- Main side beam of a flatbed laser cutter's bed. It carries one end of the moving gantry.
- Datum: x from the machine's centre, y from the door face, z from the floor.
- On top, at z 600: the foot of a bellows track (x 815 to 819), a rack bar (821 to 846) and a rail bar (900 to 940). Their seats are machined later. The bellows run from y 375 to 4388.
- Below: six posts, 100 square, at x 908 and 760 pitch from y 425. They are cut to suit and stand on a sill whose top is at z 215. Feet are at y 425, 1870, 3465 and 4225.
- Inside: cross tubes, 100 high and level with the top, at each post.
- Outside: cladding at x 1023.
- Moving load: 1475 N, from half of 179 kg plus 92% of a 66 kg carriage. Cuts must hold 0.1 mm, so sag must stay well below that.
- 600 a year.

The load is small, so stiffness over a long span decides the section. I take S235 box tube, 150 wide, 200 high and 6 thick, sawn to 4013 so that it runs the full length of the bellows.

The longest gap between feet is 1595. With I = 23.0 million mm⁴, and no help from the sill, the girder sags 1475 x 1595³ / (48 x 210,000 x 23.0 million) = 0.026 mm. That is a quarter of the cutting tolerance.

The width follows from what stands on top. Track, rack bar and rail bar cover x 815 to 940. The tube spans 808 to 958, which leaves 7 and 18 beside them for welds. Its outer face is flush with the posts.

The tube has no holes or machined faces. Welding would pull a finished seat out of true, so seats and threads go into the bars, which are milled after the bed is welded and stress-relieved. The girder needs two saw cuts and is painted with the bed.

The part in OpenSCAD (millimetres):

```openscad
// Girder. The origin is the middle of its top face at the front end: x 883, y 375, z 600 in the machine.

$fn = 96;

CABINET_Y = 375;
GIRDER = [150, 200, 6];
WAY_Y = [CABINET_Y, 4388];

function both(half) = [-half, half];

module oblong(u, v, radius) {
    offset(r = radius)
        offset(delta = -radius)
            translate([u[0], v[0]])
                square([u[1] - u[0], v[1] - v[0]]);
}

module hollow(u, v, wall) {
    difference() {
        oblong(u, v, 1.5 * wall);
        oblong([u[0] + wall, u[1] - wall], [v[0] + wall, v[1] - wall], 0.5 * wall);
    }
}

module girder() {
    length = WAY_Y[1] - WAY_Y[0];
    translate([0, length, 0])
        rotate([90, 0, 0])
            linear_extrude(height = length)
                hollow(both(GIRDER[0] / 2), [-GIRDER[1], 0], GIRDER[2]);
}

girder();
```
